Paste falls from a hopper into a rotary valve through this short upright connection, which also carries the hopper.

Heights are from the valve plug's axis.
- Valve body: stainless 316, with a flat face, 36 x 30 mm, at 37 mm and a 25 mm passage in its centre.
- Hopper: an ISO 2852 clamp ferrule with a 50.5 mm flange, gasket groove on a 43.5 mm circle and 35 mm bore. The gasket's middle lies at 68 mm, and it is 1.6 mm thick when clamped.
- Weight of the full hopper: 630 N.
- A 130 N sideways push at the hopper's rim, at 554 mm.
- No ledges or crevices where food can stay.
- 300 a year.

The side push decides the strength. At the valve's face its lever is 554 − 37 = 517 mm, so the tube must carry 67 Nm. With 29 mm outside and 25 mm inside, that gives 63 MPa. The weight adds 4 MPa, so 2 mm of wall is enough in 316.

I turn ferrule and tube in one piece, which leaves a single weld. It is a butt weld right through the wall on the valve's flat face. The passage is reamed after welding, and the outside polished.

The piece is 30.2 mm long: 68 mm less 37 mm and half the gasket. The flange's back slopes at 20 degrees, so that the clamp wedges the joint together.

The hopper's bore is 35 mm and the valve's 25 mm. A cone over the first 6 mm joins them; a plain step would be a 5 mm ledge for paste.

The model, in OpenSCAD:

```openscad
// Hopper port.

$fn = 96;

JOINT_FLANGE = 50.5;
JOINT_GROOVE = 43.5;
JOINT_BORE = 35;
FERRULE_RIM = 2.85;
FERRULE_TAPER = 20;
BEAD_R = 1.5;
ENTRY_L = 6;
GASKET_GAP = 1.6;
STUB_D = 29;
HOPPER_REACH = 68;
PASSAGE = 25;
PORT_SEAT = 37;

// Where a ferrule's back taper reaches this diameter.
function taper_foot(flange, neck) =
    -FERRULE_RIM - (flange - neck) / 2 * tan(FERRULE_TAPER);

length = HOPPER_REACH - GASKET_GAP / 2 - PORT_SEAT;
bore = PASSAGE;

// The face lies on z = 0, the neck points down.
module stub_profile() {
    polygon([
        [bore / 2, -length],
        [STUB_D / 2, -length],
        [STUB_D / 2, taper_foot(JOINT_FLANGE, STUB_D)],
        [JOINT_FLANGE / 2, -FERRULE_RIM],
        [JOINT_FLANGE / 2, 0],
        [JOINT_BORE / 2, 0],
        [bore / 2, -ENTRY_L],
    ]);
}

module gasket_groove_profile() {
    translate([JOINT_GROOVE / 2, 0])
        circle(r = BEAD_R);
}

rotate_extrude()
    difference() {
        stub_profile();
        gasket_groove_profile();
    }
```
